The long arm of a hand torque wrench links a sensor beam in front to a handle core behind. Distances run back from the arm's front end.

- Beam: its tail, 26.97 mm in diameter, must be held closely from 27.5 to 115.5. Two M6 button-head screws go into it from below at 36.5 and 84.5.
- Ahead of the tail the beam is 26 mm thick and moves sideways by up to 0.1 mm. It must not be touched there.
- Core: 25.53 mm in diameter, pressed in over 50 mm. Its 26 mm shoulder stops at 783.5.
- Load: 720 N sideways at 985, either way, and 125% of that as overload.
- Two 1.2 mm leads pass through.
- Mass: 2.2 kg at most.
- Handled with greasy gloves, knocked, wiped clean.
- 3,000 a year.

The worst section is at the rear end of the beam's tail, where the moment is 720 N × 0.87 m = 626 N·m. A solid bar for the same stress would be 25.3 mm thick and weigh 3.1 kg, which is over the limit. A 32 × 3.5 mm tube does it at 395 MPa, even where it is bored to 27 mm, against a yield of about 1,100 for hardened 42CrMo4.

That is a stock size, so the shop saws it, turns the ends, hardens it, grinds the seats and plates it with nickel.

The front seat is 117 mm long and runs out over 8 mm into the 25 mm bore, so there is no sharp step at the loaded end. The rear seat is 25.5 mm, for a light press. The 6.4 mm screw holes lie underneath, on the neutral line of a sideways pull. The last 12 mm taper outside to 28.5 mm.

The model, in OpenSCAD:

```openscad
// Tube.

$fn = 96;

LEAD_IN = 0.4;
BEAM_SCREWS = [177, 225];
TUBE_X = 140.5;
TUBE_END = 924;
TUBE_D = 32;
TAPER_L = 12;
TAPER_D = 28.5;
TAIL_D = 27;
TUBE_ID = 25;
BEAM_HOLE = 6.4;
TAIL_SEAT = 117;
RUN_OUT = 8;
CORE_SEAT = 25.5;
CORE_LAP = 50;

length = TUBE_END - TUBE_X;
r = TUBE_D / 2;

module tube() {
    rotate([0, 90, 0])
        rotate_extrude()
            polygon([
                [TAIL_D / 2, 2 * LEAD_IN],
                [TAIL_D / 2 + LEAD_IN, 0],
                [r - 0.5, 0],
                [r, 0.5],
                [r, length - TAPER_L],
                [TAPER_D / 2, length],
                [CORE_SEAT / 2, length],
                [CORE_SEAT / 2, length - CORE_LAP - 2],
                [TUBE_ID / 2, length - CORE_LAP - 4],
                [TUBE_ID / 2, TAIL_SEAT + RUN_OUT],
                [TAIL_D / 2, TAIL_SEAT],
            ]);
}

module beam_holes() {
    for (x = BEAM_SCREWS)
        translate([x - TUBE_X, 0, -TUBE_D])
            cylinder(h = TUBE_D, d = BEAM_HOLE);
}

difference() {
    tube();
    beam_holes();
}
```
